Please design the duct that makes the fan draw its air through the condenser. Measure from the cabinet floor, the fan's axis and the condenser's near face.

The condenser's face is 144 mm wide and 200 mm high, starts 20.5 mm above the floor and is centred on the fan within 1 mm. At each end of it a 1.5 mm steel plate runs down to the floor and stands 2 mm proud of the fins, towards the fan. The fan's axis is 120.5 mm above the floor. Its blades are 150 mm across, turn at 2,600 rpm and sweep from 10 to 32 mm away from the condenser. The fan's motor begins at 39 mm.

The floor has two 4.5 mm holes, 55 mm each side of the axis and 9 mm from the condenser, for 4.2 mm tapping screws from below. The duct must not touch the fins, which bend easily. It carries no load but its own weight, in warm, dry air. Yearly need: 3,000.

A fan in the open would pull most of its air from round the condenser, so the duct is a shallow box between the two. It is 1.5 mm galvanised steel, laser cut and folded.

The face stands 20.5 to 22 mm from the fins, level with the middle of the blades, so they run half through it. The opening is 155 mm, which leaves 2.5 mm round the blade tips. That is wider than the 144 mm condenser, so a straight box can't hold it: the face is 170 mm wide over its folds, and its side wings slant in towards the fins.

The wings stop just under 3 mm short of the fins and the top 1 mm short, close enough to guide the air without touching. The wings clear the condenser's end plates by 0.7 mm, and the top fits between them. The foot folds the same way and has two 3.2 mm holes for the screws. Its end turns up in a lip 19.5 mm high, as the 20.5 mm under the condenser would otherwise stay open to the box. That gap is a tenth of the condenser's face, and air would bypass the fins there. The lip leaves a slit of 2.7 mm, about as narrow as those at the wings, and clears the end plates by 0.5 mm. It is folded before the foot, and is no higher than the foot is deep, so that a gooseneck punch clears it.

The part in FreeCAD (millimetres):

```python
"""Shroud. A box that closes on the fins and the floor; the fan's blades stand half through its opening.

x = 0 is the fan's axis, z = 0 the cabinet floor and y = 0 the face on the motor's side; the condenser's near face is at y = -22.
BASE_Z, FLOOR_Z, FIN_Z and FAN_Z are heights above the table that the cabinet stands on.
"""

import FreeCAD as App
import Part
from FreeCAD import Vector

STEEL_T = 1.5
PILOT_D = 3.2
BASE_Z = 8
FLOOR_Z = BASE_Z + STEEL_T
FIN_Z = 130
FIN_T = 0.2
FIN_PITCH = 2.4
FINS = 61
TUBE_PITCH = 25
LEVELS = 8
FIN_H = LEVELS * TUBE_PITCH
FIN_L = (FINS - 1) * FIN_PITCH + FIN_T
FOOT_HOLE = 13
FAN_Z = FIN_Z
FAN_D = 150
SHROUD_DEPTH = 19.5
SHROUD_PITCH = 110


def both(x, y):
    return [(-x, y), (x, y)]


def folded(placement, middle, thickness, width):
    """A sheet folded along its middle line; the inside radius is one thickness."""
    points = [Vector(x, y, -width / 2) for x, y in middle]
    runs = [(b - a).normalize() for a, b in zip(points, points[1:])]
    normals = [Vector(-r.y, r.x, 0) for r in runs]

    # Both sheets fold clockwise, so the outside lies to the left of the middle line
    outside, inside = [], []
    for p, a, b in zip(points, normals[:1] + normals, normals + normals[-1:]):
        miter = (a + b) * (thickness / 2 / (1 + a.dot(b)))
        outside.append(p + miter)
        inside.append(p - miter)

    outline = inside + outside[::-1]
    profile = Part.Face(Part.makePolygon(outline + outline[:1]))
    sheet = profile.extrude(Vector(0, 0, width))
    for corners, radius in ((outside[1:-1], 2 * thickness), (inside[1:-1], thickness)):
        middles = [corner + Vector(0, 0, width / 2) for corner in corners]
        edges = [e for e in sheet.Edges if any(e.CenterOfMass.isEqual(m, 1e-5) for m in middles)]
        sheet = sheet.makeFillet(radius, edges)

    sheet.Placement = placement
    return sheet


face, top, half, wing = -STEEL_T / 2, FIN_Z + FIN_H / 2 - FLOOR_Z, FIN_L / 2, FAN_D / 2 + 12

lip = STEEL_T / 2 - SHROUD_DEPTH  # the foot's end turns up here, to shut the gap under the condenser

back = folded(
    App.Placement(Vector(0, 0, 0), App.Rotation(Vector(1, 1, 1), 120)),  # x, y, z turn to y, z, x
    [(-SHROUD_DEPTH - 1.5, top), (face, top), (face, STEEL_T / 2), (lip, STEEL_T / 2), (lip, SHROUD_DEPTH)],
    STEEL_T,
    FIN_L - 4,  # keeps the lip clear of the wings
)
sides = folded(
    App.Placement(Vector(0, 0, top / 2), App.Rotation()),
    [(-half, 0.7 - SHROUD_DEPTH), (-wing, face), (wing, face), (half, 0.7 - SHROUD_DEPTH)],
    STEEL_T,
    top - 9,
)
fan_opening = Part.makeCylinder(FAN_D / 2 + 2.5, 3, Vector(0, 0, FAN_Z - FLOOR_Z), Vector(0, -1, 0))
foot_holes = [
    Part.makeCylinder(PILOT_D / 2, 2, Vector(x, y, STEEL_T), Vector(0, 0, -1))
    for x, y in both(SHROUD_PITCH / 2, -FOOT_HOLE)
]

result = back.fuse(sides).removeSplitter().cut([fan_opening] + foot_holes).removeSplitter()
Part.show(result)
```
